A pair of angular-contact bearings takes the thrust of the ball screw in a powered knee. Your part holds their outer rings in the housing from below.

Datum: the housing's lower face, on the screw's axis. The face is 54 mm across, with a 22 mm bearing bore. The outer rings end 2 mm inside it, give or take their width tolerance; they are 22 mm outside, 18 mm inside at the end face. The inner ring, 12.5 mm across, and the 12 mm screw turn and must stay clear. Four M3 threads, 7 mm deep, lie on a 30 mm circle.

The screw can pull on the rings with 3 kN toward you, and the rings must not shift. At full knee bend and with the end stop squeezed, the ball nut comes up to 5 mm below the face. Two a year will do.

The rings must be clamped, not just enclosed, whatever their exact width. So a spigot 2.3 mm long reaches the rings, 2 mm deep, and the cap's flange stays 0.3 mm off the housing. All the screw force then goes into the rings. The spigot is 21.95 mm across, a slip fit in the 22 mm bore.

The throat is 18 mm, like the ring's own inner edge, and well clear of the inner ring and the screw.

A gap under the flange means that the screws could bend it. Their circle is only about 5 mm outside the ring's contact, and the flange is 4 mm thick, so the bending stays small. Drawn up to 1 N m, I estimate about 5 kN of clamping in all, against the 3 kN pull. Countersunk heads stay flush, and the cap ends 4.3 mm below the face, clear of the nut.

It is a round part, turned from 6061 with spigot and throat in one chucking.

CAD program (FreeCAD, mm):

```python
"""Bearing cap. Spigot up (+z); z = 0 is the flange's upper face, 0.3 mm below the housing's lower face."""

import math
import FreeCAD as App
import Part
from FreeCAD import Vector

SLIP = 0.05
EDGE = 0.5  # edge break and lead-in
CLEAR = {3: 3.4, 4: 4.5, 5: 5.5, 6: 6.6}
SINK = 2.24  # head of ISO 10642, in thread diameters
HOUSING_BOSS_D = 54
CAP_T, CAP_SPIGOT_L, CAP_PCD, THROAT_D = 4, 2.3, 30, 18  # the screws stand close to the spigot, so that their preload does not dish the cap
BEARING_D = 22


def polar(r, angle):
    return r * math.cos(math.radians(angle)), r * math.sin(math.radians(angle))


def ring(pcd, count, z, start=0):
    return [Vector(*polar(pcd / 2, start + k * 360 / count), z) for k in range(count)]


CAP_SINKS = ring(CAP_PCD, 4, -CAP_T, 45)


def sink_hole(d, depth, at):
    """A clearance hole up from the lower face, countersunk for the screw's head."""
    r = CLEAR[d] / 2
    mouth = SINK * d / 2
    return Part.makeCylinder(r, depth, at).fuse(Part.makeCone(mouth, r, mouth - r, at))


def half_section(points):
    """A turned outline, (radius, z), ready to revolve about z."""
    corners = [Vector(r, 0, z) for r, z in points]
    return Part.Face(Part.makePolygon(corners + corners[:1]))


def cap_section():
    rim, spigot, throat, lead = HOUSING_BOSS_D / 2, (BEARING_D - SLIP) / 2, THROAT_D / 2, 0.3
    return [(throat, -CAP_T), (rim - EDGE, -CAP_T), (rim, EDGE - CAP_T), (rim, 0), (spigot, 0), (spigot, CAP_SPIGOT_L - lead), (spigot - lead, CAP_SPIGOT_L), (throat, CAP_SPIGOT_L)]


part = half_section(cap_section()).revolve(Vector(0, 0, 0), Vector(0, 0, 1), 360)
part = part.cut([sink_hole(3, CAP_T, p) for p in CAP_SINKS])

result = part.removeSplitter()
Part.show(result)
```
